We need the shell of a microscope's viewing head. It joins three things and keeps dust off the prism. The origin is the floor plate's underside on the vertical optical axis; x points to the user.

- **Floor plate:** 3 mm thick, x -47.7 to 40, 62.4 mm wide, with screw holes at x = -42 and 30, y = ±26. Its underside must be the lowest face.
- **Prism and holders:** x -19 to 18, y ±12.5, up to z = 32.3; the holders' feet reach y ±25 on the floor.
- **Camera tube:** seats at z = 52, flange 34 mm, thread M28 x 1, with a 26.5 mm barrel reaching 18 mm below the seat.
- **Binocular:** flange 43 mm, centred at x = 28, z = 32.5, its axis 30° above horizontal. Spigot 26.46 mm across and 6.1 mm long; three screws evenly spaced on an 18 mm radius, one of them straight below the axis.

A hand may lean on an eyepiece with 30 N, 127 mm ahead of the binocular's seat. Wiped with ethanol, seen from all sides, 4,000 a year.

Three seats at fixed angles on a thin closed shell suit die casting at 4,000 a year. I use A380 with 3 mm walls and a 2.8 mm roof, open at the bottom. Shell and core draw straight, with 1.2° of draft outside.

Casting alone can't place the optics, so the seats and the bores are machined. The front gets a 26.5 mm bore, right through its 3.9 mm wall, for the binocular's spigot. The face round it sets the binocular's angle: left as cast and 0.2 mm out across the 43 mm flange, it would tip the binocular by 0.27°. So the whole front is cast with 0.5 mm of stock, milled off in the same clamping as the bore. A raised pad would need less milling, but its lower edge would lock in the die. A boss on the sloping roof takes the camera thread, 9 mm long at the back and about half that at the front, then a 27 mm bore clears the barrel.

The hand's moment is 30 x 127 = 3,810 N mm, roughly 140 N on the worst of three M2.5 screws. The front wall is 3.9 mm thick for their threads.

Four bosses inside take the floor screws. Their ends seat the plate and so set the prism's angle to the camera and the binocular, which casting can't hold either. They too have 0.5 mm of stock, milled off level first, and the other seats are machined from them. The rim ends 1 mm above the plate's underside, so the plate seats the head and not the casting. The slit round the plate, about 0.3 mm wide and 0.5 to 1.7 mm at the front, would let dust in to the prism, so the plate goes in with a 2 mm bead of soft neutral-cure silicone round its edge. Ethanol doesn't harm it. It is kept off the bosses' ends, where it would tilt the plate. The back slopes down at 21°, and the finish is black paint, sprayed after machining because the milled front shows round the flange; seats, bores and threads are masked.

The model, in build123d:

```python
"""Head housing."""

from math import cos, radians, sin, tan
from build123d import *

UP = (0, 0, 1)
DOWN = (0, 0, -1)
SIDES, CUT = (1, -1), Mode.SUBTRACT
STOCK = 0.5
PITCH = {2: 0.4, 2.5: 0.45, 3: 0.5, 4: 0.7, 5: 0.8}


def polar(r, angle, *z):
    return (r * cos(radians(angle)), r * sin(radians(angle)), *z)


def holes(d, depth, along, places, **more):
    return [dict(at=at, along=along, d=d, depth=depth, **more) for at in places]


def tapped(size, depth, along, places):
    return holes(size - PITCH[size], depth + 3 * PITCH[size], along, places, tap=size, tap_depth=depth)


def spot(place, x=0, y=0, z=0):
    return tuple((place * Pos(x, y, z)).position)


def way(place, x=0, y=0, z=1):
    return tuple(Vector(spot(place, x, y, z)) - place.position)


INCLINE = 30
HEAD_REAR, HEAD_HALF, HEAD_WALL, HEAD_NAPE, HEAD_SLOPE, HEAD_RIM, FLOOR_T = -51, 34.5, 3, 25.5, 21, 1, 3
FACE = Pos(28, 0, 32.5) * Rot(0, 90 - INCLINE, 0)
LENS_CELL_D = 26.5
CAMERA_Z = 52
CAMERA_THREAD = 28
FLOOR_TAPS = tapped(3, 7, UP, [(x, s * 26, FLOOR_T) for x in (-42, 30) for s in SIDES])
FACE_TAPS = tapped(2.5, 5.5, way(FACE, z=-1), [spot(FACE, *polar(18, a)) for a in (0, 120, 240)])


def turned(*outline, mode=Mode.ADD):
    """Revolves an outline of (diameter, z) about Z; a third number rounds that corner."""
    with BuildSketch(Plane.XZ) as section:
        figure([(d / 2, *rest) for d, *rest in outline])
    revolve(section.sketch, Axis.Z, mode=mode)


def figure(corners):
    """A polygon in the open sketch; a third number rounds that corner."""
    with BuildSketch() as flat:
        Polygon(*[c[:2] for c in corners], align=None)
        for x, y, r in (c for c in corners if len(c) == 3):
            fillet(flat.vertices().sort_by_distance((x, y, 0))[0], r)
    add(flat.sketch)


def oblong(x0, x1, y0, y1, *r):
    return [(x0, y0, *r), (x1, y0, *r), (x1, y1, *r), (x0, y1, *r)]


def prism(corners, start, end, draft=0, plane=Plane.XY, mode=Mode.ADD, blend=0):
    """Extrudes a polygon from start to end along the plane's normal; it narrows by the draft, and blend rounds its far edges."""
    with BuildSketch(plane.offset(start)) as section:
        figure(corners)
    solid = extrude(section.sketch, end - start, taper=draft, mode=Mode.PRIVATE).solid()
    if blend:
        solid = solid.fillet(blend, solid.faces().sort_by(Axis((0, 0, 0), plane.z_dir * (end - start)))[-1].edges())
    add(solid, mode=mode)


def posts(places, d, start, end, draft=0, mode=Mode.ADD):
    """Upright bosses or pins, d across at start; they widen by the draft."""
    length = abs(end - start)
    planes = [Plane((*at[:2], start), z_dir=UP if end > start else DOWN) for at in places]
    wide = d / 2 + length * tan(radians(draft))
    add([Solid.make_cone(d / 2, wide, length, on) if draft else Solid.make_cylinder(d / 2, length, on) for on in planes], mode=mode)


def trim(origin, normal):
    """Takes off all that lies on the normal's side."""
    split(bisect_by=Plane(origin, z_dir=normal), keep=Keep.BOTTOM)


def drill(table):
    """Cuts a table of holes, with their points, threads, countersinks and counterbores."""
    cutters = []
    for h in table:
        d, depth = h.get("ream", h["d"]), h["depth"]
        mouth = [(d, -1)]
        if "tap" in h or "seat" in h:
            wide, deep = h.get("seat") or (h["tap"], h["tap_depth"])
            mouth = [(wide, -1), (wide, deep), (d, deep)]
        if "countersink" in h:
            mouth = [(h["countersink"], -1), (h["countersink"], 0), (d, (h["countersink"] - d) / 2)]
        with BuildPart() as cutter:
            turned((0, -1), *mouth, (d, depth), (0, depth + 0.3 * d))
        cutters.append(Plane(h["at"], z_dir=h["along"]).location * cutter.part)
    add(cutters, mode=CUT)


def head_body(inset=0, stock=0):
    with BuildPart() as p:
        prism(oblong(HEAD_REAR + inset, 60, inset - HEAD_HALF, HEAD_HALF - inset), HEAD_RIM, 60, 1.2)
        trim((HEAD_REAR, 0, HEAD_NAPE - inset), (-sin(radians(HEAD_SLOPE)), 0, cos(radians(HEAD_SLOPE))))
        trim(spot(FACE, z=stock - 1.3 * inset), way(FACE))
        fillet([e for e in p.edges() if e.center().Z > HEAD_RIM + 1], 1.5)
    return p.part


def head_casting():
    with BuildPart() as room:
        add(head_body(HEAD_WALL))
        posts([h["at"] for h in FLOOR_TAPS], 6.5, FLOOR_T - STOCK, 40, 1, CUT)
        posts([(-1, 0)], 22, CAMERA_Z + STOCK, 30, 2)
    with BuildPart() as p:
        add(head_body(stock=STOCK))  # on the whole front, as a raised pad would lock in the die
        posts([(0, 0)], 33.5, CAMERA_Z + STOCK, 30, 1)
        add(room.part, mode=CUT)
    return p.part


with BuildPart() as p:
    add(head_casting())
    posts([h["at"] for h in FLOOR_TAPS], 8, HEAD_RIM, FLOOR_T, mode=CUT)  # milled first: the other seats are machined from these ends
    trim(spot(FACE), way(FACE))
    trim((0, 0, CAMERA_Z), UP)
    turned((0, CAMERA_Z), (CAMERA_THREAD, CAMERA_Z), (CAMERA_THREAD, CAMERA_Z - 9), (CAMERA_THREAD - 1, CAMERA_Z - 9), (CAMERA_THREAD - 1, 33), (0, 33), mode=CUT)
    add(FACE * Pos(0, 0, -7) * Solid.make_cylinder(LENS_CELL_D / 2, 7), mode=CUT)
    drill(FLOOR_TAPS + FACE_TAPS)

result = p.part
```
